An upright shaft carries the drive from one toothed belt to another in a robot's arm. Heights count from the lower face of its lower bearing. Two 6000 ball bearings (10 mm bore, 8 mm wide) fill 0 to 8 mm and 141 to 149 mm. A steel pinion takes up −31.4 to −1.2 mm, with its belt at −19.5 mm, and an aluminium pulley 150.3 to 177.9 mm; both have 10 mm bores with 3 mm keyways, and set screws in their hubs that press on the keys, at −4.5 and 154.8 mm. The peak torque is 5.2 N m, and the lower belt pulls sideways with 410 N. Nothing may creep along the shaft. 60 a year, indoors under a hood.

Bearings and pulleys all have 10 mm bores, so the shaft is a plain 10 mm bar, 208 mm long, without shoulders. Two circlips in grooves 9.6 mm across lie against the bearings' outer faces and fix it endways. They take only 1.1 mm each, which suits the narrow gaps between bearings and pulleys.

The lower end overhangs. Where its keyseat stops, the belt's 410 N acts on a lever of 17.4 mm: 7.1 N m. On the 8.2 mm left under the keyseat that bends the steel with about 132 MPa, and belt pretension adds to it. Plain mild steel would leave little for fatigue, so I use 42CrMo4.

Each keyseat is 20 mm long and 1.8 mm deep, and runs under its hub's set screw, which presses on the key and keeps pinion or pulley from creeping. The key bears on the pulley with 1.04 kN over about 20 mm², some 51 MPa, which aluminium stands.

The ends are turned and grooved, the keyseats milled, and the bearing diameter ground for a light press fit.

CAD program (FreeCAD, mm):

```python
"""Intermediate shaft. z = 0 is its lower end, 31 mm below the lower face of the lower bearing."""

import FreeCAD as App
import Part
from FreeCAD import Vector

LEAD_IN = 0.5
KEYS = {10: dict(w=3, l=20, seat=1.8, hub=1.4), 11: dict(w=4, l=10, seat=2.5, hub=1.8), 14: dict(w=5, l=12, seat=3, hub=2.3)}  # DIN 6885, by shaft
IDLER_D, IDLER_Z, IDLER_L = 10, 370.5, 208
TUBE_Z = 401.5
TUBE_H = 149
IDLER_CLIP = dict(groove=9.6, slot=1.1, thick=1, back=1.8, lug=3.3, gap=2.4)  # DIN 471


def half_section(*corners):
    """The half section of a round piece from (diameter, z) corners; a third number chamfers that corner."""
    points = []
    for k, (d, z, *broken) in enumerate(corners):
        here = Vector(d / 2, 0, z)
        beside = [Vector(c[0] / 2, 0, c[1]) for c in (corners[k - 1], corners[(k + 1) % len(corners)])]
        points += [here + (other - here).normalize() * broken[0] for other in beside] if broken else [here]
    return Part.Face(Part.makePolygon(points + [points[0]]))


def key_outline(shaft, z):
    """The floor of a keyseat that runs from z upward."""
    key = KEYS[shaft]
    x = shaft / 2 - key["seat"]
    r = key["w"] / 2
    low, high = z + r, z + key["l"] - r
    a, b = Vector(x, -r, low), Vector(x, -r, high)
    c, d = Vector(x, r, high), Vector(x, r, low)
    return Part.Face(Part.Wire([
        Part.LineSegment(a, b).toShape(),
        Part.Arc(b, Vector(x, 0, high + r), c).toShape(),
        Part.LineSegment(c, d).toShape(),
        Part.Arc(d, Vector(x, 0, low - r), a).toShape(),
    ]))


IDLER_GROOVES = (TUBE_Z - IDLER_Z - IDLER_CLIP["slot"], TUBE_Z + TUBE_H - IDLER_Z)  # their lower edges
IDLER_KEYS = (IDLER_GROOVES[0] - 1 - KEYS[IDLER_D]["l"], IDLER_GROOVES[1] + IDLER_CLIP["slot"] + 1)


def shaft_section():
    grooves = [corner for z in IDLER_GROOVES for corner in ((IDLER_D, z), (IDLER_CLIP["groove"], z), (IDLER_CLIP["groove"], z + IDLER_CLIP["slot"]), (IDLER_D, z + IDLER_CLIP["slot"]))]
    return half_section((0, 0), (IDLER_D, 0, LEAD_IN), *grooves, (IDLER_D, IDLER_L, LEAD_IN), (0, IDLER_L))


shaft = shaft_section().revolve(Vector(0, 0, 0), Vector(0, 0, 1), 360)
for z in IDLER_KEYS:
    shaft = shaft.cut(key_outline(IDLER_D, z).extrude(Vector(KEYS[IDLER_D]["w"], 0, 0)))

result = shaft
Part.show(result)
```
